- Outer half of the right foot shell on a wheeled toy robot. A chassis inside carries wheels, gears and ankle.
- Datum: x outward from the foot's middle plane, y back from the ankle axis, z up from the floor, in mm. Ankle at z = 37.
- Chassis: two tubes, 8 across with a 5.4 bore, from x = -4 to 4, at (y, z) = (-47, 19) and (24, 19). 2.6 x 8 screws come from the inner half.
- Inner half: its screw tubes end at x = -4, against the chassis, and take the ends of this half's bosses in 5.4 sockets down to x = -5. The screw heads bear at x = -6.6.
- Drive wheel: 22 across, centred at (-33, 11), outer face at x = 22.7. Idler: 10 across, at (32, 5), outer face at x = 9.
- The gear case reaches x = 16.5.
- The swinging shin needs a radius of 35 in front of the ankle and 25 behind it, shrinking to 15 at x = 26.5.
- A trim band outside needs three 2.4 holes, at (-25, 28), (-6, 17) and (8, 16).
- Load: 20 N on the foot, drops, and rocking forward onto the toe.
- 100,000 a year.

The shell must clear everything that moves and still hold the chassis firmly. I mould it in white ABS, 2 mm thick, drawn outward.

Two 5.2 mm screw bosses run right through the chassis tubes, so they locate the drive as well as take the threads. Their draft is 0.5 degrees, which makes them 5.36 across at x = 4, inside the 5.4 bore. The 0.75 degrees of the ribs would make them 5.44 there, which is 0.04 too thick. Upright ribs behind them end at x = 4.1, just off the tubes. When the screws pull up, the chassis is caught between these ribs and the other half, and needs no screws of its own.

The underside is 2 mm off the floor. Windows there let the wheels through: about 22 mm long for the tyre, where it dips below the shell, and about 11 mm for the idler. The sole's edge is bevelled up to a crease. A small skid at the toe stands 1 mm off the floor and stops a forward rock early.

A turned hollow at the top follows the shin's sweep. The three holes for the band have flat seats inside, so that its studs can be headed there.

CAD program (CadQuery, mm):

```python
"""Right outer foot.

Drawn as the left one, with x outward, and mirrored at the end: in the result, outward is -x. The ankle axis is at y = 3, z = 37."""

import math
import cadquery as cq


def tan(degrees):
    return math.tan(math.radians(degrees))


def rect(u0, u1, v0, v1):
    return [(u0, v0), (u1, v0), (u1, v1), (u0, v1)]


WALL = 2.0  # shells
DRAFT = 0.75  # bosses, ribs and cut edges
BOSS_DRAFT = 0.5  # screw bosses, which must pass through the chassis's 5.4 bore
SKIN_DRAFT = 2.5  # sculpted faces, at their parting
STAKE = dict(hole=2.4, head=4, seat=3.2)  # a stud under a piece of trim, heat staked so far under the shell's skin
SPIGOT = 1.0  # a screw boss enters its mate so far
SCREW = dict(pilot=2.1, boss=5.2)  # pan-head tapping screw 2.6 x 8
LEG_Y = 3
ANKLE = (LEG_Y, 37)
SOLE_ROWS = [  # z, then (y, x) from toe to heel: the bevel round the sole, which meets the foot in a crease
    (2, (-49.5, 10.5), (-41, 26.5), (-22, 31), (8, 28), (27.5, 25.5), (43.8, 10.5)),
    (46, (-68.5, 18.5), (-57.5, 45.5), (-27.5, 50), (8, 44.5), (35.5, 39), (53.5, 13.5))]
FOOT_ROWS = [
    (0, (-53.5, 12), (-43.5, 29.5), (-23, 36), (8, 32), (29, 29), (47, 11)),
    (11, (-53, 12), (-43, 29), (-23, 34.5), (8, 31), (29, 28), (45.5, 11)),
    (20, (-52, 12), (-42, 28), (-22, 31.5), (8, 29), (29, 26), (42.5, 11)),
    (30, (-49.5, 10), (-40, 23), (-21, 28), (7, 26), (26, 23), (35, 10)),
    (38, (-45, 8), (-36, 18), (-20, 22), (0, 21), (12, 16), (17, 8)),
    (44, (-36, 5), (-31, 11), (-20, 14), (-8, 13), (-2, 10), (1, 5))]
FOOT_SCREWS = [(-44, 19), (27, 19)]
FOOT_JOINT = -5
FOOT_SOCKET = [(35, -2), (34.5, 9), (30, 15), (22.5, 22), (15, 26.5), (13.4, 40)]  # radius, x: the shin rolls in it
HEEL_SOCKET = [(25, -2), (24.5, 13), (14.8, 26.6), (13.6, 40)]
SOCKET_FLOOR = [(-50, 30), (-8, 23), (14, 23), (45, 28), (45, 80), (-50, 80)]
TOE_CAP = [(2.6, (-52, 10), (-47, 12)), (11, (-54.6, 10), (-49, 12)), (17, (-54.4, 9.5), (-49, 11.5)), (24, (-52.6, 5), (-49, 6.5))]
WHEEL_WINDOW = (-41.5, -19.5, 24)  # y from, to; x
IDLER_WINDOW = (29.4, 40.6, 9.8)
TOE_SKID = [(-50.3, 3), (-49, 1), (-46.5, 1), (-44.5, 3)]  # catches the robot when it rocks forward
BAND_PEGS = [(-22, 28), (-3, 17), (11, 16)]


def grown(points, by):
    """The polygon with every side moved outward."""
    turn = math.copysign(1, sum(a[0] * b[1] - b[0] * a[1] for a, b in zip(points, [*points[1:], points[0]])))
    out = []
    for a, p, b in zip([points[-1], *points], points, [*points[1:], points[0]]):
        m, n = (cq.Vector(q[1] - o[1], o[0] - q[0]).normalized() * turn for o, q in ((a, p), (p, b)))
        step = (m + n) * (by / (1 + m.dot(n)))
        out.append((p[0] + step.x, p[1] + step.y))
    return out


def slab(points, start, end, draft=DRAFT):
    """A rib, pad or window: the (y, z) outline at its start, growing by the draft toward its end."""
    return (
        cq.Workplane("YZ", origin=(start, 0, 0))
        .polyline(points).close()
        .workplane(offset=end - start)
        .polyline(grown(points, abs(end - start) * tan(draft))).close()
        .loft(ruled=True)
    )


def turned(at, profile):
    """A solid of revolution from (radius, x) points, about the line along x through (y, z)."""
    return (
        cq.Workplane("XY", origin=(0, *at))
        .polyline([(level, r) for r, level in profile]).close()
        .revolve(360, (0, 0), (1, 0))
    )


def rod(at, d, start, end, draft=0.0):
    """A round boss or hole: d across at its start, growing by the draft toward its end."""
    return turned(at, [(0, start), (d / 2, start), (d / 2 + abs(end - start) * tan(draft), end), (0, end)])


def even(rows):
    """Rows at even steps, on curves that pass through the given ones and never overshoot them."""
    steps = [math.hypot(b[0] - a[0], max(abs(v - u) for u, v in zip(a[1:], b[1:]))) for a, b in zip(rows, rows[1:])]
    rates = [[(v - u) / h for u, v in zip(a, b)] for a, b, h in zip(rows, rows[1:], steps)]
    slopes = [rates[0], *([2 * p * q / (p + q) if p * q > 0 else 0 for p, q in zip(a, b)] for a, b in zip(rates, rates[1:])), rates[-1]]
    out, count = [], 2 * len(rows) + 2
    for i in range(count):
        s, k = i * sum(steps) / (count - 1), 0
        while k < len(steps) - 1 and s > steps[k]:
            s, k = s - steps[k], k + 1
        t, h = s / steps[k], steps[k]
        out.append([(1 + 2 * t) * (1 - t) ** 2 * a + t * (1 - t) ** 2 * h * p + t * t * (3 - 2 * t) * b + t * t * (t - 1) * h * q for a, b, p, q in zip(rows[k], rows[k + 1], slopes[k], slopes[k + 1])])
    return out


def table(rows, off):
    """The rows moved out by "off" square to the skin, and at each end."""
    spans = [(s, min(u for u, _ in c), max(u for u, _ in c), max(h for _, h in c)) for s, *c in rows]
    flat = []
    for k, (s, *corners) in enumerate(rows):
        a, b, (_, u0, u1, top) = spans[max(k - 1, 0)], spans[min(k + 1, len(spans) - 1)], spans[k]
        d0, d1, dh = (off * min(math.hypot(1, (b[i] - a[i]) / (b[0] - a[0])), 2.2) for i in (1, 2, 3))
        wide, high = max(1 + (d0 + d1) / (u1 - u0), 0.1), max(1 + dh / top, 0.1)
        flat.append([s, *(v for u, h in corners for v in ((u0 + u1 + d1 - d0) / 2 + (u - (u0 + u1) / 2) * wide, h * high))])
    for way in (1, -1):
        flat = flat[::way]
        s = flat[0][0] - way * off
        while way * (flat[1][0] - s) < 0.5:
            flat.pop(0)
        t = max((s - flat[0][0]) / (flat[1][0] - flat[0][0]), 0)
        flat[0] = [s, *(u + (v - u) * t for u, v in zip(flat[0][1:], flat[1][1:]))]
        flat = flat[::way]
    return flat


def smooth(poles, degree):
    """The uniform B-spline of these poles, drawn from its points and slopes at the knots."""
    spans = len(poles) - degree
    knots = [0] * degree + list(range(spans + 1)) + [spans] * degree
    points, slopes = [], []
    for t in range(spans + 1):
        k = min(t, spans - 1) + degree
        near = poles[k - degree:k + 1]
        for r in range(1, degree):
            near = [a + (b - a) * ((t - knots[i]) / (knots[i + degree + 1 - r] - knots[i])) for i, (a, b) in enumerate(zip(near, near[1:]), k - degree + r)]
        a, b = near
        points.append(a + (b - a) * (t - knots[k]))
        slopes.append((b - a) * degree)
    return cq.Edge.makeSpline(points, tangents=slopes, parameters=[float(t) for t in range(spans + 1)], scale=False)


def section(row, lean, reach, crease):
    s, corners = row[0], list(zip(row[1::2], row[2::2]))
    out = math.copysign(tan(SKIN_DRAFT), corners[0][0] - corners[-1][0])
    corners = [(corners[0][0] + out * abs(corners[0][1]), 0), *corners, (corners[-1][0] - out * abs(corners[-1][1]), 0)]

    def place(u, h):
        return cq.Vector(h, u, s + lean * h)

    def near(p, q):
        return p + (q - p) * min(crease / (q - p).Length, 0.4)

    poles = points = [place(*c) for c in corners]
    if crease:
        poles = [points[0], *(q for a, p, b in zip(points, points[1:], points[2:]) for q in (near(p, a), p, near(p, b))), points[-1]]
    curve = smooth(poles, 3 if crease else 2)
    base = [points[-1], *([place(corners[k][0], -reach) for k in (-1, 0)] if reach else []), points[0]]
    return cq.Wire.assembleEdges([curve, *(cq.Edge.makeLine(a, b) for a, b in zip(base, base[1:]))])


def form(rows, off=0.0, reach=0.0, crease=0.0, ruled=False):
    """One half of a sculpted body, standing on its parting plane x = 0, grown by "off"; it reaches so far past its parting.

    crease: the length over which the corners are rounded; without it the outline is one smooth curve. ruled: the rows are creases too.
    Both end faces lean in, for draft."""
    rows = table(rows, off)
    if not ruled:
        rows = even(rows)
    first, last = rows[0][0], rows[-1][0]
    sections = [section(r, tan(1.2) * (first + last - 2 * r[0]) / (last - first), reach, crease) for r in rows]
    return cq.Workplane(obj=cq.Solid.makeLoft(sections, ruled))


FOOT = form(FOOT_ROWS)
FOOT_LIMIT = form(FOOT_ROWS, -WALL / 2, 45.0)  # bosses and ribs are cut off in the middle of the wall


def top(at):
    """The skin's height over a point."""
    line = cq.Edge.makeLine(cq.Vector(-1, *at), cq.Vector(60, *at))
    return max(v.X for v in line.intersect(FOOT.val()).Vertices())


def foot_socket():
    """The room that the shin sweeps as the ankle turns."""
    front, rear = (turned(ANKLE, [(0, -2), *profile, (0, 40)]) for profile in (FOOT_SOCKET, HEEL_SOCKET))
    return (
        front.intersect(slab(rect(-50, LEG_Y, 0, 80), -2, 40, -DRAFT))
        .union(rear)
        .intersect(slab(SOCKET_FLOOR, -2, 40, -DRAFT))
    )


def pilot(at, joint, wall):
    """A screw's pilot hole, with a lead-in: cored toward the wall, but no deeper than nine times its width."""
    r = SCREW["pilot"] / 2
    deep = min(wall - joint - WALL - 0.5, 9 * SCREW["pilot"])
    return turned(at, [(0, joint), (r + 0.35, joint), (r + 0.03, joint + 0.4), (r + 0.03 - deep * tan(0.55), joint + deep), (0, joint + deep)])


def foot_shell():
    half = (
        FOOT.intersect(form(SOLE_ROWS, ruled=True))
        .union(form(TOE_CAP, crease=0.8, ruled=True))
        .union(slab(TOE_SKID, 0, 8, -DRAFT))
        .cut(form(FOOT_ROWS, -WALL, 1.0).intersect(form(SOLE_ROWS, -WALL, 2.0, ruled=True)))
    )
    # a hole for each stud, and a flat seat for its head
    seats = [(at, top(at) - STAKE["seat"]) for at in BAND_PEGS]
    for at, seat in seats:
        half = half.union(rod(at, STAKE["head"] + 0.6, seat, seat + 8, DRAFT).intersect(FOOT_LIMIT))
    for at, seat in seats:
        half = half.cut(rod(at, STAKE["head"] + 1, seat, seat - 6, DRAFT))
        half = half.cut(rod(at, STAKE["hole"], top(at) + 4, top(at) - 7))
    half = half.cut(foot_socket())
    for first, last, wide in (WHEEL_WINDOW, IDLER_WINDOW):
        half = half.cut(slab(rect(first, last, -2, 6), -1, wide, -DRAFT))
    return half


def make_left_outer_foot():
    half = foot_shell()
    for y, z in FOOT_SCREWS:  # the chassis bears on these ribs
        rib = slab(rect(y - 0.6, y + 0.6, z - 4, z + 4), 0.1 - FOOT_JOINT - SPIGOT, 36)
        half = half.union(rib.intersect(FOOT_LIMIT))
    for at in FOOT_SCREWS:  # the bosses that the screws cut their threads in
        boss = rod(at, SCREW["boss"], FOOT_JOINT, top(at) + 6, BOSS_DRAFT)
        half = half.union(boss.intersect(FOOT_LIMIT))
    for at in FOOT_SCREWS:
        half = half.cut(pilot(at, FOOT_JOINT, top(at)))
    return half


result = make_left_outer_foot().mirror("YZ")
```
